Liquid collects at the foot of a condenser's upright header, but the vehicle's line joins near the top, and this part links the two. Take the header's axis at mid-height as datum. This part leaves the header (20.64 mm outside, 17.44 mm bore) 200 mm below, heading outward; flat tube ends inside the bore reach 1 mm past the axis. It ends in a fitting block 93 mm above and 38 mm outward, entered from the front, whose mouth is 1 mm behind the axis and whose seat is 10 mm deep. A plate stands out to 28 mm between 65 and 135 mm above. Keep within 50 mm outward and 30 mm forward. The line is 9.5 mm tube; burst pressure is 8.8 MPa, and the vehicle shakes. 20,000 are needed a year.

A pipe with the fewest bends is the cheapest and leaves the clearest path. Here two are enough. The pipe leaves the header square, turns up along it, and climbs at a slight slope that brings it forward. The last bend then has room to turn rearward and still leave 12.5 mm straight, 10 mm of it for the seat.

Both bends have a 19 mm radius, two diameters, so one tool on the CNC bender makes them. The tube is 6063, 9.525 x 1.6 mm, bent soft. Burst pressure puts only 8.8 x 6.3 / 3.2 = 17 MPa in it. The thick wall is there for the long free span, which must stand knocks and handling: it is a third stiffer than a 1 mm wall. With pinned ends the pipe would ring at about 260 Hz when empty, and with a 1 mm wall at about 280 Hz. In service it is full of liquid, at about 1.1 g/cm³, and the thick wall then rings higher: about 230 Hz, against 215 Hz.

The lower end stands 6 mm from the header's axis, inside the bore but 5 mm clear of the tube ends. The pipe passes the plate with 5 mm to spare and comes 25 mm forward.

The part in CadQuery (millimetres):

```python
"""Liquid pipe. The origin is on the header's axis at mid-height; +x points down, -y outward and +z forward."""

import cadquery as cq

clasp_reach = 28
block_w = 20
block_h = 25
seat_depth = 10
pipe_d = 9.525
pipe_wall = 1.6
pipe_bend = 19
pipe_x, pipe_start = -200, 6  # it leaves the header 200 below mid-height; its end is 6 from the axis
pipe_top, outlet_x = 22, 93
outlet_face = 26  # the fitting block's rear face is this far behind the header's axis
pipe_y = -clasp_reach - block_w / 2
pipe_points = [
    cq.Vector(-pipe_x, -pipe_start, 0),
    cq.Vector(-pipe_x, pipe_y, 0),
    cq.Vector(-outlet_x, pipe_y, pipe_top),
    cq.Vector(-outlet_x, pipe_y, block_h - seat_depth - outlet_face),
]

pipe_path = cq.Wire.makePolygon(pipe_points).fillet(pipe_bend)

pipe = (
    cq.Workplane("XZ", origin=pipe_points[0].toTuple())
    .circle(pipe_d / 2)
    .circle(pipe_d / 2 - pipe_wall)
    .sweep(pipe_path)
)

result = pipe
```
